Please design the outer skin for the sides of a round, waisted robot cabinet. The outside follows these radii at heights above the floor: 248 at 302, 242.3 at 376, 236.8 at 450, 229 at 610, 226 at 780, 231.5 at 925 and 247 at 1,035. Each skin covers what lies more than 175 mm to one side of the middle plane, over that whole height. The door opening begins at one edge; at the other a nose panel ends 174 mm from the middle plane.

A door leaf slides past on the inside, 8 mm in from the outer surface, and must not rub even when someone leans on the cabinet with 80 N. One of the two leaves has a plate bonded to its outside, 84 mm wide, 120 high and centred 382 above the floor; it stands 1.15 mm proud and passes a foot bracket. Brackets of 2 mm sheet, glued inside at top and foot with 0.25 mm of glue, carry the skin. It's wiped with disinfectant every day. 400 a year, with no hardened tools.

A large, double-curved skin at this volume suits vacuum forming: one-sided tool, ABS sheet, trimmed edges. ABS comes white through and through, so scratches hardly show and it needs no paint.

Both upright edges are trimmed in one plane, 175 mm from the middle. The shell is then a shallow dish, 73 mm deep at its ends and 51 at the waist. Seen straight from the side it has no undercut, though it is waisted, so it lifts off the tool in one piece. The steepest faces are at the edges, still about 45° to the draw.

The wall is 3 mm. That leaves 5 mm to the sliding leaf, under 4 at the leaf's plate, under 3 at the brackets and only 1.6 where the plate passes a foot bracket: room for the shell to give when someone leans on it; how far it gives under 80 N must be tested. The double curve stiffens it, so there are no ribs, which would stand in the leaf's way. To the nose panel there is a 1 mm seam. The outside has no holes, and nothing to wipe round.

The trim alone would leave the outer corner of both upright edges sharp: 45° at the ends and 39° at the waist, and at the door opening hands and cloths meet it. So a 0.5 mm radius runs along these corners, made after trimming. At the nose panel it opens the mouth of the seam to about 1.9 mm.

The part in CadQuery (millimetres):

```python
"""Side shell."""

import cadquery as cq

BASE_R = 250
WALL = 3
WAIST = [(248, 302), (242.3, 376), (236.8, 450), (229, 610), (226, 780), (231.5, 925), (247, 1035)]
SHELL_Z, OPENING = (WAIST[0][1], WAIST[-1][1]), 350
EDGE_R = 0.5  # along the outer corners of the trim, which hands and cloths meet


def waist_strip(outer, inner):
    """The section between two insets of the cabinet's profile."""
    a = [(r - outer, z) for r, z in WAIST]
    b = [(r - inner, z) for r, z in reversed(WAIST)]
    return (
        cq.Workplane("XZ")
        .spline(a)
        .lineTo(*b[0])
        .spline(b[1:], includeCurrent=True)
        .close()
    )


def swept_round(section, span=360):
    """Revolves a section (radius, height) about z, evenly to both sides of -y."""
    return section.revolve(span, (0, 0), (0, 1)).rotate((0, 0, 0), (0, 0, 1), -90 - span / 2)


opening = cq.Workplane("XY").box(
    2 * BASE_R, OPENING, SHELL_Z[1] + 10, centered=(True, True, False)
)

shell = swept_round(waist_strip(0, WALL), 120).cut(opening)
# the outermost of the curved edges left by the trim
shell = shell.edges("not %LINE").edges("<X or >X").fillet(EDGE_R)

result = shell
```
